Please design the fixed half of a pull-out fuse holder, 100,000 a year. Heights are from the panel, x from the centre.

- Panel: one central M5 cheese-head screw, head 8.5 x 3.3 mm.
- Cables: one per end, axis at 16 mm. Each sleeve needs an 11.8 mm hole and a seat 13.8 x 0.5 mm.
- Terminal blocks: 11 mm wide, x = 21.7 to 34.2, undersides at 8 mm, each on a 0.6 mm spring strip, 8 mm wide and centred at x = 29.4, whose arms rise beside the block, 15.8 mm apart outside. Clamp torque is 2.26 N m. An M3 screw from behind at x = 30.4 has a live head, to be capped.
- Snap-on covers: 17.3 x 21.1 mm, centred at x = 28.1, standing at 16 mm. Barbs project 0.85 mm inward at y = ±5, tops at 18.3 mm. Notches in both 17.3 mm sides, x = 20.5 to 24.6 and 3.2 mm high, take keys, so that a cover goes in one way round only.
- Carrier: skirt 74 x 21.6 mm, stopping at 50.3 mm. Between the covers the skirt reaches down to 21 mm. Fingers need the middle 29 mm open down to 38 mm.

Creepage is 10 mm at 690 V. Stay within 90 x 30 mm.

Live metal and warm terminals call for a thermoset, so I compression mould the base in melamine, with a side core for each cable entry. Walls are 2.4 mm with 0.6 degrees of draft, and leave the carrier's skirt 0.3 mm a side at the rim. The rim drops to 38 mm in the middle for fingers.

Each block's inner end sits in a channel with 0.25 mm of play a side at its top, whose flats take the clamp torque with the M3 screw. The panel screw's head lies down a counterbore, on 6.6 mm of floor.

Each M3 head lies in a recess 4.9 mm deep. That is too shallow for 10 mm of creepage, so a 3.1 mm collar stands inside it and folds the path round the cap. Windows cored up from the back form the ledges for the covers' barbs, with no extra slides. Pockets in the back thin the thick floor.

CAD program (FreeCAD, mm):

```python
"""Base."""

from math import radians, tan

import FreeCAD as App
import Part
from FreeCAD import Vector

LENGTH, WIDTH, HEIGHT, CORNER_R = 79.4, 27, 55, 4.5
WALL, DRAFT, POCKET_DRAFT, PLAY = 2.4, 0.6, 1, 0.2
TERMINAL_X = 29.4
CLAMP_X, FIXING_X, SHROUD_X = 26.4, 30.4, 28.1  # the clamp bears on solid brass, beside the block's fixing hole
RIM_Z, NOTCH_Z, NOTCH_FLOOR, NOTCH_MOUTH, NOTCH_R = 50.3, 38, 29, 65.6, 2
CABLE_Z, ENTRY_D, SLEEVE_SEAT_D, SLEEVE_SEAT_DEPTH = 16, 11.8, 13.8, 0.5
LEAD_IN = 0.8  # on the rim and the shrouds' stops
MOUNT_D, MOUNT_BORE_D, MOUNT_FLOOR = 5.5, 9.5, 6.6  # for an ISO 1207 M5 panel screw
DECK_Z, WELL_Z, WELL_W, SLEEVE_WELL_W, ROOT_R = 16, 7.4, 17, 13, 0.5
FLANK_PLAY, SAWN_PLAY = 0.25, 0.35
STOP_T, STOP_H, STOP_PLAY, WINDOW_T, WINDOW_W = 3.2, 4.5, 0.15, 1.6, 4.4
KEY_X, KEY_L, KEY_W, KEY_H = 23.2, 2, 2.3, 3
BACK_L, BACK_W, BACK_DEPTH, BACK_RIB, BACK_BOSS_D = 73.6, 21.4, 1, 2.4, 15.5
POCKET_X, POCKET_L, POCKET_DEPTH, POCKET_R = 10.3, 9.5, 13, 1.5
CORE_OUT_X, CORE_OUT_Y, CORE_OUT_D, CORE_OUT_DEPTH = 4.8, 7.5, 6.4, 5
PLUG_D = 12.4
PLUG_DEPTH = 4.9
COLLAR_D = 9.9
COLLAR_H = 3.1
HEAD_ROOM_D = 7.4
BAND_H = 2.8
M3_CLEAR = 3.4
BLOCK_L = 12.5
BLOCK_W = 11
BLOCK_TAIL = 4.7
LEG_W = 8
SHROUD_L = 17.3
BARB_Y = 5
BARB_Z = 2.3
STOP_X = SHROUD_X - SHROUD_L / 2 - STOP_PLAY
UP = Vector(0, 0, 1)


def lean(height, angle=DRAFT):
    return height * tan(radians(angle))


def outline(length, width, centre, r=0):
    """Rectangle about a centre, with rounded corners if r is given."""
    x, y = length / 2 - r, width / 2 - r
    corners = [centre + Vector(*p) for p in ((x, y, 0), (-x, y, 0), (-x, -y, 0), (x, -y, 0))]
    if not r:
        return Part.makePolygon(corners + corners[:1])
    arcs = [Part.makeCircle(r, p, UP, 90 * i, 90 * i + 90) for i, p in enumerate(corners)]
    edges = []
    for arc, following in zip(arcs, arcs[1:] + arcs[:1]):
        edges += [arc, Part.makeLine(arc.Vertexes[-1].Point, following.Vertexes[0].Point)]
    return Part.Wire(edges)


def tapered(length, width, height, centre, r=0, angle=DRAFT):
    """Block that narrows from the given rectangle, upwards or (with a negative height) downwards."""
    inset = lean(abs(height), angle)
    end = outline(length - 2 * inset, width - 2 * inset, centre + Vector(0, 0, height), r - inset if r else 0)
    return Part.makeLoft([outline(length, width, centre, r), end], True, True)


def both_ends(shape):
    return [shape, shape.rotated(Vector(0, 0, 0), UP, 180)]


def four(x, y, z):
    return [Vector(i * x, j * y, z) for i in (-1, 1) for j in (-1, 1)]


def notched(top, low, floor, mouth):
    """All that lies under a rim with a trapezoidal notch."""
    half = [(floor / 2, low), (mouth / 2, top), (LENGTH, top), (LENGTH, -HEIGHT)]
    points = [Vector(x, -WIDTH, z) for x, z in half[::-1] + [(-x, z) for x, z in half]]
    under = Part.Face(Part.makePolygon(points + points[:1])).extrude(Vector(0, 2 * WIDTH, 0))
    return under.makeFillet(NOTCH_R, [e for e in under.Edges
                                      if e.BoundBox.YLength > WIDTH and abs(e.CenterOfMass.x) < mouth])


UNDER_RIM = notched(RIM_Z, NOTCH_Z, NOTCH_FLOOR, NOTCH_MOUTH)
SLEEVE_SEAT_X = LENGTH / 2 - lean(RIM_Z - CABLE_Z) - SLEEVE_SEAT_DEPTH


def latch_windows():
    """Cored up from the pockets in the back; their roofs are the ledges under which the shrouds latch."""
    return [tapered(WINDOW_T, WINDOW_W, DECK_Z + BARB_Z + PLAY - POCKET_DEPTH, p)
            for p in four(STOP_X + STOP_PLAY - WINDOW_T / 2, BARB_Y, POCKET_DEPTH)]


room_end = LENGTH / 2 - WALL - lean(RIM_Z - DECK_Z)
channel_start = CLAMP_X - BLOCK_TAIL - SAWN_PLAY
rim = Vector(0, 0, RIM_Z)
base = tapered(LENGTH, WIDTH, -RIM_Z, rim, CORNER_R)
base = base.cut(tapered(LENGTH - 2 * WALL, WIDTH - 2 * WALL, DECK_Z - RIM_Z, rim, CORNER_R - WALL))
base = base.common(UNDER_RIM)
base = base.makeChamfer(LEAD_IN, [e for e in base.Edges if all(v.Z > DECK_Z + WALL and 2 * abs(v.X) < LENGTH - WALL
                                                               and 2 * abs(v.Y) < WIDTH - WALL for v in e.Vertexes)])

# A channel whose flats take each block's clamp torque, then wells for stirrup and sleeve
well_depth = DECK_Z - WELL_Z
channel = tapered(BLOCK_L, BLOCK_W + 2 * FLANK_PLAY, -well_depth,
                  Vector(channel_start + BLOCK_L / 2, 0, DECK_Z), ROOT_R)
stirrup_well = tapered(LEG_W + 3 * PLAY, WELL_W, -well_depth, Vector(TERMINAL_X, 0, DECK_Z), ROOT_R)
sleeve_well = tapered(room_end - TERMINAL_X, SLEEVE_WELL_W, -well_depth,
                      Vector((TERMINAL_X + room_end) / 2, 0, DECK_Z), ROOT_R)
for well in (channel, stirrup_well, sleeve_well):
    base = base.cut(both_ends(well))
base = base.removeSplitter()

# A stop at the inner end of each shroud, and keys that let the shroud in one way round only
stop = tapered(STOP_T, WIDTH - 2 * WALL, STOP_H, Vector(STOP_X - STOP_T / 2, 0, DECK_Z))
stop = stop.makeChamfer(LEAD_IN, [e for e in stop.Edges if e.CenterOfMass.z > DECK_Z + 0.9 * STOP_H
                                  and e.CenterOfMass.x > STOP_X - STOP_T / 4])
keys = [tapered(KEY_L, KEY_W, KEY_H, p, angle=POCKET_DRAFT) for p in four(KEY_X, WIDTH / 2 - WALL - KEY_W / 2, DECK_Z)]
base = base.fuse(both_ends(stop) + keys).removeSplitter()

# Ribbed pockets in the back
pocket_w = (BACK_W - BACK_RIB) / 2
middle_l = 2 * POCKET_X + POCKET_L
relief = Part.makeBox(BACK_L, BACK_W, BACK_DEPTH, Vector(-BACK_L / 2, -BACK_W / 2, 0))
relief = relief.cut(Part.makeBox(middle_l, 2 * BACK_W, 3 * BACK_DEPTH, Vector(-middle_l / 2, -BACK_W, -BACK_DEPTH)))
relief = relief.cut(Part.makeBox(2 * BACK_L, BACK_RIB, 3 * BACK_DEPTH, Vector(-BACK_L, -BACK_RIB / 2, -BACK_DEPTH)))
boss = Part.makeCylinder(BACK_BOSS_D / 2, 3 * BACK_DEPTH, Vector(FIXING_X, 0, -BACK_DEPTH))
boss_end = Part.makeBox(BACK_BOSS_D, PLUG_D, 3 * BACK_DEPTH, Vector(FIXING_X, -PLUG_D / 2, -BACK_DEPTH))
for shape in both_ends(boss) + both_ends(boss_end):
    relief = relief.cut(shape)
for part in relief.Solids:
    base = base.cut(part.makeFillet(POCKET_R / 2, [e for e in part.Edges if e.BoundBox.ZLength > BACK_DEPTH / 2]))
for p in four(middle_l / 2, (BACK_RIB + pocket_w) / 2, 0):
    mouth = Part.Face(outline(POCKET_L, pocket_w, p, POCKET_R)).extrude(Vector(0, 0, BACK_DEPTH))
    base = base.cut(mouth)
    base = base.cut(tapered(POCKET_L, pocket_w, POCKET_DEPTH - BACK_DEPTH, p + Vector(0, 0, BACK_DEPTH),
                            POCKET_R, POCKET_DRAFT))
core_out = Part.makeCone(CORE_OUT_D / 2, CORE_OUT_D / 2 - lean(CORE_OUT_DEPTH, POCKET_DRAFT), CORE_OUT_DEPTH,
                         Vector(CORE_OUT_X, -CORE_OUT_Y, 0))
base = base.cut(both_ends(core_out))
base = base.cut(latch_windows()).removeSplitter()

# Recesses for the plugs, each with a collar that stands up inside its plug as a creepage barrier
collar_z, draft = PLUG_DEPTH - COLLAR_H, lean(COLLAR_H, POCKET_DRAFT)
profile = [(0, 0), (PLUG_D / 2, 0), (PLUG_D / 2, BAND_H), (PLUG_D / 2 - draft, PLUG_DEPTH), (COLLAR_D / 2, PLUG_DEPTH),
           (COLLAR_D / 2 - draft, collar_z), (HEAD_ROOM_D / 2, collar_z), (HEAD_ROOM_D / 2 - draft, PLUG_DEPTH),
           (0, PLUG_DEPTH), (0, 0)]
recess = Part.Face(Part.makePolygon([Vector(FIXING_X + x, 0, z) for x, z in profile]))
recess = recess.revolve(Vector(FIXING_X, 0, 0), UP, 360)
base = base.cut(both_ends(recess))

# Holes for the M5 panel screw and the contact screws
bore_depth = DECK_Z - MOUNT_FLOOR
base = base.cut(Part.makeCone(MOUNT_BORE_D / 2 - lean(bore_depth), MOUNT_BORE_D / 2, bore_depth,
                              Vector(0, 0, MOUNT_FLOOR)))
base = base.cut(Part.makeCylinder(MOUNT_D / 2, HEIGHT + 1, Vector(0, 0, -1)))
base = base.cut(both_ends(Part.makeCylinder(M3_CLEAR / 2, HEIGHT + 1, Vector(FIXING_X, 0, -1))))

# Cable entries, with a seat for the shoulder of a 13.5 sleeve
entry = Part.makeCylinder(ENTRY_D / 2, 1.5 * WALL, Vector(LENGTH / 2 - 1.5 * WALL, 0, CABLE_Z), Vector(1, 0, 0))
seat = Part.makeCylinder(SLEEVE_SEAT_D / 2, WALL, Vector(SLEEVE_SEAT_X, 0, CABLE_Z), Vector(1, 0, 0))
base = base.cut(both_ends(entry))
base = base.cut(both_ends(seat))

result = base.removeSplitter()
Part.show(result)
```
